The leads of an outdoor battery unit pass through two windows in a sheet-metal guard at its back. Each window needs an edge that does not chafe them.

- The window is 34 × 48 mm with 11.5 mm corner radii, in sheet 2 mm thick. The sheet's edges are only broken by 0.2 mm.
- A moulded coupler 30 mm across must pass through after the piece is fitted.
- Leads rest on the edge and move in the wind.
- It is fitted by hand and must stay in when a coupler is drawn through.
- Sun, rain and frost to −15 °C.
- 100,000 a year.

The coupler sets the wall. The window is 34 mm wide, so a 1.5 mm lining leaves 31 mm, or 0.5 mm on each side of the coupler. A 2 mm lining would leave exactly 30 mm and the coupler would jam.

I make it an endless ring with a groove as wide as the sheet, 2 mm. On each face a lip reaches 1.5 mm over the metal and holds the ring without glue. The lips slope at 30° on the outside, so they fold and slip through the window when pushed. The rims of both outer faces are rounded by 1 mm, where leads bend over them.

EPDM stands sun and ozone and stays soft in frost. The ring is compression moulded with the parting in the groove, and the soft lips strip out of both mould halves.

The model, in CadQuery:

```python
"""Grommet. The guard's inner face lies at z = 0."""

import cadquery as cq

GUARD_T = 2
GUARD_WINDOW = (34, 48, 11.5)
GROMMET_T = 1.5
GROMMET_LIP = 1.5


def outline(inset=0.0):
    """The guard's window, moved inward by inset."""
    w, h, r = GUARD_WINDOW
    return cq.Sketch().rect(w - 2 * inset, h - 2 * inset).vertices().fillet(r - inset)


lip = (
    cq.Workplane("XY", origin=(0, 0, GUARD_T))
    .placeSketch(outline(-GROMMET_LIP))
    .extrude(GROMMET_T, taper=30)
)
opening = (
    cq.Workplane("XY", origin=(0, 0, -GROMMET_T))
    .placeSketch(outline(GROMMET_T))
    .extrude(GUARD_T + 2 * GROMMET_T)
)

grommet = (
    cq.Workplane("XY")
    .placeSketch(outline())
    .extrude(GUARD_T)
    .union(lip)
    .union(lip.mirror("XY", (0, 0, GUARD_T / 2)))
    .cut(opening)
    .faces("<Z or >Z")
    .edges()
    .fillet(1)
)

result = grommet
```
